A clear guard door, 6 mm thick and reaching from 225 to 2,335 mm above the floor, needs a stiff upright at its lock side. The door sheet lies on the upright's outer face and is fixed with M6 screws at heights of 400, 1,280 and 2,160. The lock's armature is fixed through the sheet with two more, at 1,064 and 1,096. Cross-bars 25.4 mm high and 38.1 deep meet the upright at the door's top and bottom. When someone pulls a corner with 100 N while the lock holds at 1,080, the corner should move no more than 5 mm. Each cell has two doors, which makes 80 uprights a year. The shop stocks hollow sections in inch sizes.

The top corner stands 2,334 − 1,080 = 1,254 mm above the lock, and I count the upright alone as a cantilever. A 25.4 × 38.1 box section with 4.76 walls, set with its longer side square to the door sheet, has a second moment of about 77,000 mm⁴ with its rounded corners. It bends 100 × 1,254³ / (3 × 205,000 × 77,000) = 4.2 mm, and the stress is 31 MPa. This takes the upright as kept from turning at the lock, which the rest of the frame has to do, so the finished door is to be tested.

The wall also has to hold threads. At 4.76 mm it takes nearly five turns of M6, so all five screws go straight into the tube and no nuts are needed inside.

The piece is sawn to 2,108 mm, 1 mm short of the sheet at each end. It is S235, so the cross-bars weld to its side, and it has the same depth as they have. The five holes lie in one face and are drilled and tapped in a jig.

The model, in build123d:

```python
"""Lock stile, upright along z. The origin is at its middle, 1,280 mm above the floor, and the door sheet lies on its -y face."""

import math
from typing import NamedTuple
from build123d import *

STOCK = 2  # left on a casting where it is machined
LID_T = 3.04
PITCHES = {3: 0.5, 4: 0.7, 5: 0.8, 6: 1, 8: 1.25, 10: 1.5, 12: 1.75, 16: 2, 20: 2.5, 22: 1.5}
CLEARANCES = {3: 3.4, 4: 4.5, 5: 5.5, 6: 6.6, 8: 9, 10: 11, 12: 13.5, 16: 17.5, 20: 24}
COUNTERBORES = {3: 6.5, 4: 8, 5: 10, 6: 11, 8: 15, 10: 18, 12: 20, 16: 26, 20: 44}
PANEL_WASHER = (18, 6.4, 1.6)  # ISO 7093: outside, bore, thickness
SKID = (-575, 1735, -1520, 1575)  # x0, x1, y0, y1
BEAM = (127, 190.5, 6.35, 9.5)  # width, height, wall, corner; box sections in stock sizes
INNER_BEAM_X = 406.5
POST = 50.8
POST_YS, POST_X = (-1445, -625, 843), 833
PANEL_T = 6
PANEL_Z = (225, 2335)
PANEL_SCREW_Z = (400, 1280, 2160)
HINGE_Z = (443, 1307, 2170)
HINGE_OUT = 30
LEAF_HOLE = 22
HINGE_PITCH = 40
DOOR_TUBE = (25.4, 38.1, 4.76, 6)
DOOR_GAP = 5
DOOR_PITCH = 500
LOCK = (44, 40, 870, 1107)
HANDLE_AT = (82, 1080)
ARMATURE_PITCH = 32
X, Y, Z = Vector(1, 0, 0), Vector(0, 1, 0), Vector(0, 0, 1)
CUT = Mode.SUBTRACT


def polar(radius, degrees):
    return radius * math.cos(math.radians(degrees)), radius * math.sin(math.radians(degrees))


def box(u0, u1, v0, v1):
    return [(u0, v0), (u1, v0), (u1, v1), (u0, v1)]


def facing(point, way, x_dir=None):
    """A place whose z points the given way."""
    way = Vector(way).normalized()
    return Location(Plane(point, x_dir or (Y if abs(way.X) > 0.99 else X - way * way.X), way))


def at(axis, level, point, sign=1):
    """A place on a face square to an axis, looking along it. Points are (y, z), (x, z) or (x, y)."""
    u, v = point
    return facing({"x": (level, u, v), "y": (u, level, v), "z": (u, v, level)}[axis], {"x": X, "y": Y, "z": Z}[axis] * sign)


def span(axis, a, b):
    """The sketch plane and the depth for a feature from a to b along an axis or along a plane's normal."""
    a, b = sorted((a, b))
    if axis == "y":
        return Plane.XZ.offset(-b), b - a
    return {"x": Plane.YZ, "z": Plane.XY}.get(axis, axis).offset(a) if isinstance(axis, str) else axis.offset(a), b - a


def outline(points, radius=0.0):
    face = Face(Wire.make_polygon([(u, v, 0) for u, v in points]))
    return face.fillet_2d(radius, face.vertices()) if radius else face


def prism(axis, points, a, b, radius=0.0, mode=Mode.ADD):
    plane, depth = span(axis, a, b)
    extrude(plane * outline(points, radius), depth, dir=plane.z_dir, mode=mode)


def slice_off(plane, above=0.0):
    split(bisect_by=plane.offset(above), keep=Keep.BOTTOM)


class Hole(NamedTuple):
    """Drilled into a face at its place; tapped to the depth "thread" if it has a tap, and countersunk to the diameter "sink"."""

    place: Location
    d: float
    depth: float
    tap: int = 0
    thread: float = 0.0
    reamed: bool = False
    sink: float = 0.0

    def shape(self):
        mouth = [(self.tap / 2, 0), (self.tap / 2, -self.thread), (self.d / 2, -self.thread)] if self.tap else [(self.d / 2, 0)]
        mouth = [(self.sink / 2, 0), (self.d / 2, (self.d - self.sink) / 2)] if self.sink else mouth
        return spun([(0, 0), *mouth, (self.d / 2, -self.depth), (0, -self.depth - 0.3 * self.d)], self.place)


class Seat(NamedTuple):
    """A flat-bottomed bore, counterbore or spot face, with a cored hole or an earlier bore under it and a lead-in at its mouth."""

    place: Location
    d: float
    depth: float
    cored: float = 0.0
    lead: float = 0.0

    def shape(self):
        mouth = [(self.d / 2 + self.lead, 0), (self.d / 2, -self.lead)] if self.lead else [(self.d / 2, 0)]
        return spun([(0, 0), *mouth, (self.d / 2, -self.depth), (0, -self.depth)], self.place)


class Flat(NamedTuple):
    """A milled face or pocket: all that stands in the outline up to "depth" above its place goes."""

    place: Location
    points: list
    depth: float = STOCK + 1
    radius: float = 0.0

    def shape(self):
        return self.place * Solid.extrude(outline(self.points, self.radius), (0, 0, self.depth))


class Behind(NamedTuple):
    """Cut by a disc cutter beyond a wall or beside one; its place looks toward the spindle. The cutter comes down at the first point and runs along the others, or round the origin from the last."""

    place: Location
    d: float
    points: list
    circle: bool = False
    depth: float = 6

    def shape(self):
        if self.circle:
            return Seat(self.place, self.d + 2 * math.hypot(*self.points[-1]), self.depth).shape()
        strokes = [(Vector(a), Vector(b) - Vector(a)) for a, b in zip(self.points, self.points[1:])]
        bands = [Plane(a, run, Z) * outline(box(0, run.length, -self.d / 2, self.d / 2)) for a, run in strokes]
        discs = [Pos(*p) * Face(Wire.make_circle(self.d / 2)) for p in set(self.points)]
        return self.place * Solid.extrude(bands[0].fuse(*bands[1:], *discs).face(), (0, 0, -self.depth))


def spun(profile, place):
    return place * Solid.revolve(Plane.XZ * outline(profile), 360, Axis.Z)


def machine(cuts):
    for kind in (Flat, Seat, Behind, Hole):
        if shapes := [cut.shape() for cut in cuts if isinstance(cut, kind)]:
            add(shapes, mode=CUT)


def seen_from(place, cuts):
    """The cuts in the coordinates of a piece that stands at the place."""
    return [cut._replace(place=place.inverse() * cut.place) for cut in cuts]


class Screws(NamedTuple):
    """A set of screws: thread, length, the thickness that they clamp, and the places under their heads."""

    d: int
    length: int
    grip: float
    places: list
    kind: str = "ISO4762"

    def on(self, place):
        return self._replace(places=[place * p for p in self.places])

    def clear(self, sunk=0.0, past=1.0):
        bores = [Seat(p * Pos(0, 0, sunk), COUNTERBORES[self.d], sunk) for p in self.places if sunk]
        return bores + [Hole(p, CLEARANCES[self.d], self.grip + past) for p in self.places]

    def tapped(self, wall=0.0):
        """Blind, or through a wall of that thickness."""
        pitch = PITCHES[self.d]
        thread = wall + 2 * pitch if wall else math.ceil(self.length - self.grip + 1.5 * pitch)
        return [Hole(p * Pos(0, 0, -self.grip), round(self.d - pitch + 0.01, 1), thread + 2 * pitch, self.d, thread) for p in self.places]


def screws(d, length, grip, axis, level, sign, points, kind="ISO4762"):
    return Screws(d, length, grip, [at(axis, level, p, sign) for p in points], kind)


def centred(point, width, height):
    return box(point[0] - width / 2, point[0] + width / 2, point[1] - height / 2, point[1] + height / 2)


REAR_X, RIGHT_X, NEAR_Y, FAR_Y = (edge + way * BEAM[0] / 2 for edge, way in zip(SKID, (1, -1, 1, -1)))


class Tube(NamedTuple):
    """A sawn box section along an axis: its section (width, height, wall, corner), its length, where it stands and what is drilled in it."""

    axis: str
    section: tuple
    length: float
    places: list
    cuts: tuple = ()
    bevel: float = 0.0  # of the -y end

    def part(self):
        width, height, wall, corner = self.section
        ends = (-self.length / 2 - width * bool(self.bevel), self.length / 2)
        with BuildPart() as tube:
            prism(self.axis, centred((0, 0), width, height), *ends, corner)
            prism(self.axis, centred((0, 0), width - 2 * wall, height - 2 * wall), *ends, corner - wall, CUT)
            if self.bevel:
                slice_off(Plane((0, -self.length / 2, 0), z_dir=(*polar(1, self.bevel - 90), 0)))
            machine(self.cuts)
        return tube.part


def tube(axis, section, a, b, centres, holes=()):
    """Tubes from a to b at the given centres, drilled for those of the holes that begin on the first one."""
    places = [Pos(at(axis, (a + b) / 2, centre).position) for centre in centres]
    reach = list(section[:2])
    reach.insert("xyz".index(axis), b - a)
    cuts = [cut for cut in seen_from(places[0], holes) if all(abs(v) <= size / 2 + 0.01 for v, size in zip(cut.place.position, reach))]
    return Tube(axis, section, b - a, places, tuple(cuts))


FACE_Y = -POST / 2
LOCK_STILE_X = POST / 2 + DOOR_GAP + DOOR_TUBE[0] / 2
DOOR_BAR_Z = [z + way * (DOOR_TUBE[0] / 2 + 1) for z, way in zip(PANEL_Z, (1, -1))]


class Door(NamedTuple):
    """In its own frame the lock post stands at the origin and the hinge post at x = span; it opens toward -y."""

    place: Location
    span: float

    def hinges(self):
        return [Pos(self.span - HINGE_OUT, FACE_Y - PANEL_T - 8, z) for z in HINGE_Z]

    def stile_xs(self):
        return LOCK_STILE_X, self.span - HINGE_OUT - LEAF_HOLE

    def bar_points(self, z):
        return [(sum(self.stile_xs()) / 2 + k * DOOR_PITCH, z) for k in (-1, 0, 1)]

    def panel_screws(self):
        """The pallet's door has the kick plate's screws in its lower bar."""
        bars = [p for z in DOOR_BAR_Z[self == DOORS[0] :] for p in self.bar_points(z)]
        return on_panel(14, "y", FACE_Y - PANEL_T, -1, [(LOCK_STILE_X, z) for z in PANEL_SCREW_Z] + bars)

    def leaf_screws(self):
        return screws(6, 20, PANEL_T + 6, "y", FACE_Y - PANEL_T - 6, -1, [(self.stile_xs()[1], z) for z in in_pairs(HINGE_Z, HINGE_PITCH)], "ISO7380")

    def block_screws(self):
        return screws(6, 20, PANEL_T + 5, "y", FACE_Y - PANEL_T - 5, -1, [(self.span - 4, z) for z in in_pairs(HINGE_Z, HINGE_PITCH)], "ISO7380")


DOORS = [Door(Pos(INNER_BEAM_X, POST_YS[0]), RIGHT_X - INNER_BEAM_X), Door(Pos(POST_X, FAR_Y) * Rot(0, 0, 180), POST_X - REAR_X)]  # for the pallet, and for loading the magazine


def in_pairs(levels, pitch):
    return [z + way * pitch / 2 for z in levels for way in (-1, 1)]


def on_panel(length, axis, face, sign, points, behind=0.0):
    """Screws through polycarbonate and what lies behind it; each is on a wide washer."""
    return screws(6, length, PANEL_WASHER[2] + PANEL_T + behind, axis, face + sign * PANEL_WASHER[2], sign, points, "ISO7380")


KICK_POINTS = DOORS[0].bar_points(DOOR_BAR_Z[0])
KICK_SCREWS = screws(6, 16, PANEL_T + LID_T, "y", FACE_Y - PANEL_T - LID_T, -1, KICK_POINTS, "ISO7380")
LOCK_FACE = FACE_Y - LOCK[1]
HANDLE_SCREWS = screws(6, 45, LOCK[1] - 2, "y", LOCK_FACE + 2, -1, [(LOCK_STILE_X, z) for z in in_pairs(HANDLE_AT[1:], ARMATURE_PITCH)])


def door_fixings(door):
    return [door.panel_screws(), door.leaf_screws(), HANDLE_SCREWS] + [KICK_SCREWS] * (door == DOORS[0])


def door_tubes(door):
    """Its lock stile, its hinge stile and its two bars, in its own frame."""
    (width, depth, wall, corner), xs = DOOR_TUBE, door.stile_xs()
    holes = [hole for fixing in door_fixings(door) for hole in fixing.tapped(wall)]
    stiles = [tube("z", DOOR_TUBE, DOOR_BAR_Z[0] - width / 2, DOOR_BAR_Z[1] + width / 2, [(x, FACE_Y + depth / 2)], holes) for x in xs]
    return *stiles, tube("x", (depth, width, wall, corner), xs[0] + width / 2, xs[1] - width / 2, [(FACE_Y + depth / 2, z) for z in DOOR_BAR_Z], holes)


def door_member(k, *doors):
    return door_tubes(doors[0])[k]._replace(places=[door.place * place for door in doors for place in door_tubes(door)[k].places])


DOOR_FRAMES = {"Lock stile": door_member(0, *DOORS), "Hinge stile": door_member(1, *DOORS), "Door bar": door_member(2, DOORS[0]), "Far door bar": door_member(2, DOORS[1])}

result = DOOR_FRAMES['Lock stile'].part()
```
